An underwater camera looks through this flat port at a depth of 40 m, where fresh water presses on it with 0.39 MPa. It lies in a pocket 55.2 mm across; in front, a screwed ring with a 46 mm opening holds it, and behind, it rests on a rim from 46 to 50 mm across, with an O-ring 50 x 2 just outside that rim sealing against its back face. The lens starts 1 mm behind the rim's face, the screwed ring can take up different thicknesses to 8 mm, and 4 ports a year are needed.

The port has to be clear, flat on its back face and stiff enough to stay off the lens. Cast acrylic turns well from rod and can be polished clear, so four a year need no special glass.

At 6 mm thick over the 46 mm opening, the pressure bends it with about 1.27 x 0.39 x (23/6)^2 = 7 MPa. That is roughly a tenth of acrylic's short-term strength, a sensible margin for a plastic under lasting load. Its middle moves about 0.1 mm towards a lens that is 1 mm away.

The disc is 55 mm across, which leaves 0.1 mm all round in the pocket and covers the whole O-ring. At depth, water pressure pushes it on to the rim. Near the surface that push is too weak to squeeze the O-ring, so the ring in front must be screwed down until the disc rests on the rim.

Both edges are broken, by 0.4 mm in front and 0.3 mm behind. A sharp acrylic edge chips, and a chip at the back could reach the seal.

The part in FreeCAD (millimetres):

```python
"""Camera window. z = 0 is the front of the screwed ring, whose lip is 3 thick; the disc's front face lies at z = 3, and its back face, on the rim, at z = 9."""

import FreeCAD as App
import Part
from FreeCAD import Vector

BEZEL_LIP = 3
WINDOW_D = 55
WINDOW_T = 6
WINDOW_BACK = BEZEL_LIP + WINDOW_T
WINDOW_OUTSIDE = [(WINDOW_D - 0.8, BEZEL_LIP), (WINDOW_D, BEZEL_LIP + 0.4), (WINDOW_D, WINDOW_BACK - 0.3), (WINDOW_D - 0.6, WINDOW_BACK)]


def half_section(outside, inside=None):
    """The face to revolve about z; without an inside the piece is solid."""
    inside = inside or [(0, outside[0][1]), (0, outside[-1][1])]
    points = [Vector(d / 2, 0, z) for d, z in (*outside, *reversed(inside))]
    return Part.Face(Part.makePolygon(points + points[:1]))


outside = WINDOW_OUTSIDE
inside = None

piece = half_section(outside, inside).revolve(Vector(0, 0, 0), Vector(0, 0, 1), 360)

result = piece
Part.show(result)
```
